- Gives a bare hand a comfortable hold on a landing leg when four people lift a 75 kg spraying aircraft on or off a truck.
- The leg is a smooth 32 mm tube, 18 degrees from upright.
- Measured up the leg from the skid's axis, the free length runs from 110 mm to 525 mm.
- Each hand lifts about 185 N, mostly along the leg, so the grip must not slide.
- Rain, mud, sun and spray mist; work gloves or bare hands.
- 160 a year.

A 32 mm metal tube is thin and slippery for a lift of 185 N. A foam tube 8 mm thick brings it to 48 mm and spreads the pressure over the palm. At 125 mm long it takes a gloved hand with some room to shift, and uses less than a third of the free leg.

It is cut from stock closed-cell rubber foam tube with a 32 mm bore, so there is no tool to pay for and a torn one is cheap to replace. Open-cell foam would soak up the spray and hold it against a bare hand. The load runs along the leg, so the foam is bonded on: 185 N over 12 600 mm² of bore is 0.015 MPa, which a slow two-part epoxy holds easily. It goes on wet, so the tube can be slid up the leg to its place; a contact adhesive would grab on the way. The ends are plain cuts.

The model, in CadQuery:

```python
"""Leg grip. z runs up the leg from the grip's lower end, which sits 235 mm from the skid's axis."""

import cadquery as cq

LEG_D = 32
GRIP_D = 48
GRIP_L = 125

result = cq.Workplane("XY").circle(GRIP_D / 2).circle(LEG_D / 2).extrude(GRIP_L)
```
